- Fixes a small radio receiver to the tail of a quadcopter's base plate.
- The receiver is a 1.0 g circuit board, 15 mm across the tail by 10 mm along it, without screw holes.
- The tail is flat glass-epoxy. Over the receiver's length it narrows from about 7.5 to 6.2 mm.
- A cable tie goes round board and tail as a second hold.
- A fall pulls on the receiver with 1 N, and the motors shake it all the time.
- A failed receiver must come off without damage to the plate.
- One per craft, 3,000 a year, at next to no cost.

Screws would need holes that the receiver does not have, so it is stuck on. Double-sided foam tape bonds both faces at once and softens the shaking. It can be cut through with a thread when the receiver has to come off.

The pad is 6 mm wide, so it stays on the tail even at the narrow end, and 9 mm long, so it stays under the board. Its area of about 53 mm² carries the 1 N at 0.02 MPa, which is little for such a tape.

A thickness of 1 mm leaves that thread room between board and plate. The corners are rounded to 1 mm, since a sharp corner is where tape starts to peel. A simple die cuts it from the roll.

The model, in build123d:

```python
"""Receiver pad."""

from build123d import *

RECEIVER_PAD = (6.0, 9.0, 1.0)
PAD_CORNER = 1.0

width, length, thick = RECEIVER_PAD
with BuildPart() as pad:
    with BuildSketch():
        RectangleRounded(width, length, PAD_CORNER)
    extrude(amount=thick)

result = pad.part
```
